Two a year of a small bearing piece for a hand-cranked height screw. The screw hangs in an aluminium plate, 20 mm thick, that has an 18 mm bore right through, chamfered 0.5 mm at the top. Take the plate's top face as datum. The screw's journal, 11.92 mm across, passes up through the bore, and its 16 mm shoulder lies 20.3 mm below the datum. Above the plate a needle thrust bearing, 12 x 26 mm, carries 600 N downward, and needs a flat, square seat that spreads this into the aluminium. Your piece guides the journal and gives that seat. The crank is turned slowly, by hand, a few minutes a day at most, in damp air, and greasing may be forgotten.

Slow turning with little grease suits a plain bearing, so this is phosphor bronze, turned in one setting to keep bore and seat square.

The sleeve is 18.04 mm outside for the 18 mm bore, a 0.04 mm press fit that needs no screw. It ends flush with the plate's underside, 0.3 mm clear of the screw's shoulder. The 12 mm bore guides the journal over the plate's whole thickness. Pressing the sleeve in closes the bore by about 0.02 mm, which leaves the 11.92 mm journal about 0.06 mm of play.

On top is a flange, 28 mm across and 4 mm thick, so the 26 mm thrust bearing lies fully on it. It passes 600 N to the aluminium over the ring between the bore's chamfer, 19 mm, and 28 mm. That is 332 mm², or 1.8 MPa. Both ends of the bore are chamfered 0.5 mm.

The model, in CadQuery:

```python
"""Screw bush."""

import cadquery as cq

LEAD_IN = 0.5
PLATE_T = 20
JACK_JOURNAL = 12
BUSH_D, BUSH_FLANGE = 18, 4

bush = (
    cq.Workplane("XY", origin=(0, 0, -PLATE_T))
    .circle((BUSH_D + 0.04) / 2)
    .extrude(PLATE_T)
    .faces(">Z")
    .workplane()
    .circle(28 / 2)
    .extrude(BUSH_FLANGE)
    .faces(">Z")
    .workplane()
    .hole(JACK_JOURNAL)
    .faces("<Z or >Z")
    .edges()
    .chamfer(LEAD_IN)
)

result = bush
```
